Each column of a gantry loading robot needs a foot that spreads its load onto levelling screws. Datum: column centre, x along the gantry, y toward the load.
- The column is a closed tube, 450 (x) × 300 (y), welded on all round.
- Two 15 mm ribs stand behind it at x = ±145, from y = 150 to 450. Short ribs at y = ±110 reach out to x = ±275.
- Eight hollow levelling screws, M36 × 2, at x = ±272 and y = −255, 25, 305 and 585. They must hold the plate at any height. An M20 rod, bonded into the floor, runs up through each screw to a nut on top and holds the foot down.
- Load: 19 kN down, and 18 kN m tilting along x when the carriage hits its end stop.
- Indoors, with coolant on the floor. 80 a year.

The end stop governs. Its moment puts 18 / 0.544 / 4 = 8.3 kN on each foot of one side, and the weight adds 2.4 kN. The other side lifts with 8.3 − 2.4 = 5.9 kN a foot, which the anchor rods take. The rear corner foot stands 185 mm from the nearest rib's tip. Over a strip 280 wide and 30 thick, 10.7 kN × 185 mm gives about 47 MPa, so 30 mm of S235 is ample.

The same 30 mm gives each screw fifteen turns of thread, so the plate is its own nut and no bosses are welded on.

The outline is 620 × 910, centred at y = 165, which leaves at least 17 mm of steel outside each thread. Corners have a 35 mm radius. A 20 mm hole at the column's centre vents the column while it is welded. At 80 a year the plate is flame-cut, ground at the edges, drilled and tapped in a jig, and painted.

The model, in CadQuery:

```python
"""Base plate."""

import cadquery as cq

BASE_L = 620
BASE_W = 910
BASE_T = 30
BASE_R = 35
BASE_Y = 165
FOOT_X, FOOT_PITCH = 272, 280
LEVEL_D = 36

base = (
    cq.Workplane("XY", origin=(0, BASE_Y, 0))
    .box(BASE_L, BASE_W, BASE_T, centered=(True, True, False))
    .edges("|Z")
    .fillet(BASE_R)
    .faces(">Z")
    .workplane(origin=(0, BASE_Y, BASE_T))
    .rarray(2 * FOOT_X, FOOT_PITCH, 2, 4)
    .hole(LEVEL_D)
    .faces(">Z")
    .workplane(origin=(0, 0, BASE_T))
    .hole(20)  # the column's vent
)

result = base
```
